1,600,000 of these a year: 32 per mower. Each is the inside of a small roller on the rim of a driven wheel.

The roller turns on a fixed stainless pin, 4 mm across, between two plastic spokes 40.8 mm apart. A TPU tread will be moulded round your part. It is 30 mm across in the middle and about 26 mm near its ends, with ring grooves 1.5 mm deep. TPU will not bond reliably to every plastic, so the tread must be held by shape, both round the axis and along it.

Load: up to 150 N across the pin, and 59 N along it against a spoke. The roller turns slowly and only while the mower turns. It runs in wet grass and sand, with no seal and no grease. There is no room for a separate bearing at this price.

With no grease and no separate bearing, the core has to be the bearing. Acetal slides well on stainless steel, takes up little water and moulds fast.

The tube is 40 mm long, which leaves 0.8 mm between the spokes. Over that length the load is only 150 / (4 × 40) = 0.9 MPa. The 59 N thrust on the end face gives about 1.1 MPa.

The bore is 4.2 mm, 0.2 more than the pin, so fine grit does not jam it at once. It is cored in the mould and then drilled, because a long cored hole would keep its draft. Wear in sand remains the weak point.

Six ribs stand out to 11 mm radius in the middle and 9.5 at their ends, and keep the tread from turning. They stop 2.5 mm short of each end, so the TPU closes round them and cannot slide off. About 2.5 mm of tread remains between ribs and grooves.

The model, in FreeCAD:

```python
"""Roller core."""

import FreeCAD as App
import Part
from FreeCAD import Vector


ROLLER_LENGTH = 40
ROLLER_BORE = 4.2


def oblong(x0, x1, y0, y1, z=0):
    return Part.makePolygon([
        Vector(x0, y0, z),
        Vector(x1, y0, z),
        Vector(x1, y1, z),
        Vector(x0, y1, z),
        Vector(x0, y0, z),
    ])


def blend(*wires):
    """The solid that runs straight from each outline to the next."""
    return Part.makeLoft(list(wires), True, True)


def around(shape, count, start=0):
    return [shape.rotated(Vector(0, 0, 0), Vector(0, 0, 1), start + 360 * k / count) for k in range(count)]


def core_body():
    half = ROLLER_LENGTH / 2
    ribs = blend(*(oblong(3, tip, -thick, thick, z) for z, tip, thick in ((2.5 - half, 9.5, 0.6), (0, 11, 0.8), (half - 2.5, 9.5, 0.6))))
    lower = Part.makeCone(4.6, 4.85, half, Vector(0, 0, -half))
    upper = Part.makeCone(4.85, 4.6, half)
    return lower.fuse(upper).multiFuse(around(ribs, 6)).removeSplitter()


def make_roller_core():
    bore = Part.makeCylinder(ROLLER_BORE / 2, ROLLER_LENGTH + 2, Vector(0, 0, -ROLLER_LENGTH / 2 - 1))
    return core_body().cut(bore)


result = make_roller_core()
Part.show(result)
```
